Each electric lift of a motion ride stands on a cross, whose two journals turn in a pair of bearing blocks; this is one block. The journal's axis lies 55 mm above a floor plate with M12 threads 60 mm to each side of it. The journal runs in a flanged bush, 44 mm outside, with a 24 mm shank; the flange bears on the block's inner face, 47.5 mm from the lift's axis. Half the lift's peak force, 25 kN, comes down on it while the cross swings up to 12°. The lift's flat foot, 55 mm above the journal axis, can also lean 12° over the block. Seventy-two blocks are built a year.

The leaning foot sets the height. At the block's outer face, 72.5 mm out, the foot comes down to 55 / cos 12° − 72.5 tan 12° = 41 mm above the axis. A rounded head of 38 mm radius passes under it and leaves 16 mm of steel round the bush.

S355 plate of 25 mm takes the full 24 mm shank. Pulled upwards with 25 kN, the two sides of the eye would see 25,000 / (2 x 16 x 25) = 31 MPa.

The foot is 160 mm long and 25 mm high, with two 13.5 mm holes for the M12 screws. Small slopes lead the head into the foot and leave room for the screw heads.

The outline is laser cut with stock under the foot. That face is then milled and the bush seat bored, so the axis height is machined, not cut.

The bush has a radius of about 1 mm between shank and flange; on a sharp edge the flange would stand off the inner face by up to that much, and the cross has only 0.3 mm of play there. So the bore's edge has a chamfer of 1.7 mm at 45°. Both faces have it, so that either can be the inner one and the same block serves left and right; between the chamfers 25 − 2 x 1.7 = 21.6 mm of seat hold the shank.

The part in build123d (millimetres):

```python
"""Cross block, about the journal's axis at the middle of the plate's thickness: y is up, z runs along the journal."""

from build123d import *

SIDES = (-1, 1)
FORK_PLAY = 0.3
CROSS_HIGH = 55  # above the floor plate
CROSS_LENGTH = 90.4
BUSH_OD = 44
BUSH_FLANGE = (53, 2)
BUSH_CHAMFER = 1.7  # clears the radius under the bush's flange; on both faces, so that the block fits either way round
BLOCK_LENGTH, BLOCK_THICK, BLOCK_FOOT, BLOCK_RADIUS = 160, 25, 25, 38
BLOCK_X = CROSS_LENGTH / 2 + FORK_PLAY + BUSH_FLANGE[1] + BLOCK_THICK / 2
CLEARANCE = {3: 3.4, 4: 4.5, 6: 6.6, 8: 9, 10: 11, 12: 13.5, 16: 17.5}
ON_BASE = (Align.CENTER, Align.CENTER, Align.MIN)


def mirrored(half):
    """A whole outline from its right half."""
    return [*half, *((-x, y) for x, y in reversed(half) if x)]


def outline(points, mode=Mode.ADD):
    """A polygon in the open sketch, whichever way round its corners run."""
    area = sum(a[0] * b[1] - a[1] * b[0] for a, b in zip(points, points[1:] + points[:1]))
    return Polygon(*(points if area > 0 else points[::-1]), align=None, mode=mode)


def drill(points, along, d, depth):
    """Holes in the open part, each from its point on a face."""
    with Locations(*(Plane(point, z_dir=along).location for point in points)):
        Cylinder(d / 2, depth, align=ON_BASE, mode=Mode.SUBTRACT)


BLOCK_TOP_HOLES = [(s * BLOCK_X, BLOCK_FOOT - CROSS_HIGH, 0) for s in SIDES]

foot = BLOCK_FOOT - CROSS_HIGH
with BuildPart() as block:
    with BuildSketch():
        Circle(BLOCK_RADIUS)
        outline(mirrored([(BLOCK_RADIUS, 0), (BLOCK_RADIUS, foot + 6), (BLOCK_RADIUS + 6, foot), (BLOCK_LENGTH / 2, foot), (BLOCK_LENGTH / 2, -CROSS_HIGH)]))
        Circle(BUSH_OD / 2, mode=Mode.SUBTRACT)
    extrude(amount=BLOCK_THICK / 2, both=True)
    chamfer(block.edges().filter_by(GeomType.CIRCLE).group_by(SortBy.RADIUS)[0], BUSH_CHAMFER)
    drill(BLOCK_TOP_HOLES, (0, -1, 0), CLEARANCE[12], BLOCK_FOOT)

result = block.part
```
